- Two a year, one for each shoulder of a robot. It ends the arm's swivel in both directions.
- Datum: swivel axis and the top of a 14 mm aluminium plate, which may be tapped.
- Two Ø6 pins turn with the arm at 50 mm radius. Their lower ends are 12.5 mm above the plate, and their lock nuts come down to 28.8 mm.
- The pins must be stopped at 65.5° and 106.5°, one from each side. Angles count about the swivel axis, from straight outward toward the robot's back.
- Each stopping face carries a bonded urethane pad, 10 wide, 8 high and 3 thick.
- Room: a fixed drum of 42 mm radius inside, the plate's rim at about 56 mm outside.
- Worst load: about 1.5 kN along the pin's path, when the arm runs in at full speed.
- Indoors.

The stopping angles fix the width. They are 41° apart, so the block is centred at 86° and each pin stops 20.5° from its middle. That is 50 x sin 20.5° = 17.5 mm. Less 3 mm for the pin's radius and 3 mm for the pad, 11.5 mm remains on each side: a block 23 mm wide.

In the radial direction there are 14 mm between drum and rim. I use 12 mm, centred at 49 mm radius, which leaves 1 mm to the drum.

A height of 26 mm passes 2.8 mm under the lock nuts and puts the pads well up the pins.

1.5 kN at 22 mm height tries to tip the block. Two M4 screws, 11 mm apart along the load, hold it; the harder-worked one sees about 1.7 kN, within what an M4 holds. Their heads are sunk 8 mm.

It is a plain milled block of 6061, and its symmetry lets it serve either shoulder.

The model, in build123d:

```python
"""Stop block. The origin is the middle of its foot, on the plate and 49 mm from the swivel axis; x points away from that axis, z up."""

from typing import NamedTuple
from build123d import *

LEAD_IN = 0.5
PITCH = {2: 0.4, 2.5: 0.45, 3: 0.5, 4: 0.7, 5: 0.8, 6: 1, 8: 1.25, 12: 1}
CLEAR = {2: 2.4, 2.5: 2.9, 3: 3.4, 4: 4.5, 5: 5.5, 6: 6.6, 8: 9}
SUNK_HEAD = 2.24  # ISO 10642, times the thread
UP = (0, 0, 1)
STOP_BLOCK = (12, 23, 26)
STOP_BOLT = 5.5


def facing(point, way, x_dir=None):
    """The place whose z axis points along way."""
    return Plane(origin=point, z_dir=way, x_dir=x_dir).location


class Holes(NamedTuple):
    """kind: drill, tap, counterbore, countersink (d is the screw's thread), bore, seat (a bore with a lead-in) or lead-in (at a seat's other end). way points out of the metal."""

    kind: str
    d: float
    depth: float
    points: list
    way: tuple = UP
    through: bool = True
    fine: float = 0  # a tap's pitch, if it is not the coarse one

    def pitch(self):
        return self.fine or PITCH[self.d]

    def mirrored(self, axis):
        flip = lambda p: tuple(-v if k == axis else v for k, v in enumerate(p))
        return self._replace(points=[flip(p) for p in self.points], way=flip(self.way))

    def places(self, down=0):
        return [facing(p, self.way) * Pos(0, 0, -down) for p in self.points]

    def drilled(self):
        """How deep the drill's full diameter goes."""
        return self.depth + (3 * self.pitch() if self.kind == "tap" and not self.through else 0)

    def profile(self):
        r, deep = self.d / 2, -self.depth
        if self.kind in ("seat", "lead-in"):
            return [(0, 0), (r + LEAD_IN, 0), (r, -LEAD_IN), (r, deep), (0, deep)]
        if self.kind == "countersink":
            mouth, shank = SUNK_HEAD * r, CLEAR[self.d] / 2
            return [(0, 0), (mouth, 0), (shank, shank - mouth), (shank, deep), (0, deep)]
        if self.kind == "tap" and not self.through:
            core = r - self.pitch() / 2
            return [(0, 0), (r, 0), (r, deep), (core, deep), (core, -self.drilled()), (0, -self.drilled() - 0.6 * core)]
        return [(0, 0), (r, 0), (r, deep), (0, deep)]


def cut_holes(*sets):
    for holes in sets:
        cutter = Solid.revolve(Face(Wire.make_polygon([(r, 0, z) for r, z in holes.profile()])), 360, Axis.Z)
        with Locations(*holes.places()):
            add(cutter, mode=Mode.SUBTRACT)


STOP_BOLTS = [(0, way * STOP_BOLT, STOP_BLOCK[2]) for way in (-1, 1)]
STOP_HOLES = [Holes("drill", CLEAR[4], STOP_BLOCK[2], STOP_BOLTS), Holes("counterbore", 7.5, 8, STOP_BOLTS, UP, False)]

with BuildPart() as block:
    Box(*STOP_BLOCK, align=(Align.CENTER, Align.CENTER, Align.MIN))
    chamfer(block.edges().filter_by(Axis.Z), LEAD_IN)
    cut_holes(*STOP_HOLES)

result = block.part
```
